The top of a robot's cabinet is open between two plastic side shells 194 mm apart, and this part closes it, flush with their edges. Seen from the side, and measured forward from the back face and up from the back panel's seam, those edges run up the back to a corner at (0, 66) mm, on to a ridge at (169, 150) mm and then down at 45° to the front, where a cover overlaps them; both corners are rounded to 30 mm. An upright 25 mm post comes through 113 mm forward and 72 mm left of the middle as seen from the front, the screen's cables pass through a grommet for a 34 mm hole 65 mm forward on the middle line, and M4 threads wait behind the back face 75 mm to each side, 20 mm up. 200 a year.

The shape curves one way only, so a bent sheet does it without a mould. I cut 3 mm aluminium to 193 mm wide, leaving 0.5 mm at each shell, and roll two wide bends with 27 mm inside radius, so that the outside follows the shells' 30 mm corners.

Two M4 screws through the back face hold it. The front needs none, because its short 45° lip tucks under the cover.

The hole for the post has to allow for the slope. The sheet lies at 26.4° there, so a 25 mm upright needs 25/cos 26.4° + 3 × tan 26.4° = 29.4 mm along the slope. A 32 mm hole leaves 1.5 mm at the upper end and 1.1 mm at the lower. Left open, the ring of air round the post would let in a spill on the roof. So would a plain grommet, whose 26 mm bore isn't filled by two 5 mm cables, and the seams with the shells, the cover and the back panel. 230 V wiring lies below, so all of these are closed. Neutral-cure silicone fills the ring, smoothed flush with the sheet, and runs along the seams once the cover and the back panel are on. The 34 mm hole takes a membrane grommet, pierced a little under 5 mm for each of the two cables, which go through before their upper plugs are fitted. To lift the roof off, the silicone has to be cut, and it is laid anew afterwards. The edges are tumbled and the sheet is powder coated.

CAD program (CadQuery, mm):

```python
"""Roof. The origin is on the floor: the back face is at y = 205, the back panel's seam at z = 1000 and the middle at x = 0. The front is toward -y, and left, as seen from there, is -x."""

import cadquery as cq

GAP = 0.5
CLEAR = {3: 3.4, 4: 4.5, 5: 5.5, 6: 6.6, 8: 9}
STRIP = 97
FRONT, REAR, KNEE_Z, PEAK_Y, EAVE_Z = -180, 205, 934, 36, 1066
SHELL = 3
SHELL_CORNER = 30
POST_X = 75
SEAM_Z = 1000
LUG_PITCH = 20
MAST_D = 25
MAST_AT = (-72, 92)
GROMMET = (34, 26)
CAP_GROMMET = (0, 140)
CAP_TUCK = 14


def bends(points):
    """Selects the edges along x at the inner points of a (y, z) line."""
    first, *others = [cq.selectors.NearestToPointSelector((0, p.x, p.y)) for p in points[1:-1]]
    for other in others:
        first = first + other
    return first


def strip(points, t, radius, width):
    """A bent sheet whose outside runs clockwise through the (y, z) points."""
    v = [cq.Vector(*p) for p in points]
    along = [(b - a).normalized() for a, b in zip(v, v[1:])]
    normals = [cq.Vector(d.y, -d.x) for d in along]
    inner = [p + (m + n) * (t / (1 + m.dot(n))) for p, m, n in zip(v, normals[:1] + normals, normals + normals[-1:])]
    return (
        cq.Workplane("YZ")
        .polyline([(p.x, p.y) for p in v + inner[::-1]])
        .close()
        .extrude(width / 2, both=True)
        .edges(bends(inner))
        .fillet(radius)
        .edges(bends(v))
        .fillet(radius + t)
    )


PEAK_Z = KNEE_Z + PEAK_Y - FRONT
PANEL_W = 2 * (STRIP - GAP)
CAP_LINE = ((REAR, SEAM_Z + GAP), (REAR, EAVE_Z), (PEAK_Y, PEAK_Z), (PEAK_Y - 2 * CAP_TUCK, PEAK_Z - 2 * CAP_TUCK))[::-1]
ROOF = cq.Plane(origin=(0, PEAK_Y, PEAK_Z), xDir=(1, 0, 0), normal=(0, PEAK_Z - EAVE_Z, REAR - PEAK_Y))
CAP_SCREWS = [(x, SEAM_Z + LUG_PITCH) for x in (-POST_X, POST_X)]


def on_roof(x, y):
    return x, (y - PEAK_Y) / ROOF.yDir.y


part = strip(CAP_LINE, SHELL, SHELL_CORNER - SHELL, PANEL_W)

part = (
    part.copyWorkplane(cq.Workplane(ROOF))
    .pushPoints([on_roof(MAST_AT[0], MAST_AT[1] + 0.5)])
    .circle((MAST_D + 7) / 2)  # silicone fills the ring round the post
    .cutBlind(-SHELL)
)
part = (
    part.copyWorkplane(cq.Workplane(ROOF))
    .pushPoints([on_roof(*CAP_GROMMET)])
    .circle(GROMMET[0] / 2)  # for a membrane grommet
    .cutBlind(-SHELL)
)
part = (
    part.copyWorkplane(cq.Workplane("XZ", origin=(0, REAR, 0)))
    .pushPoints(CAP_SCREWS)
    .circle(CLEAR[4] / 2)
    .cutBlind(SHELL)
)

result = part
```
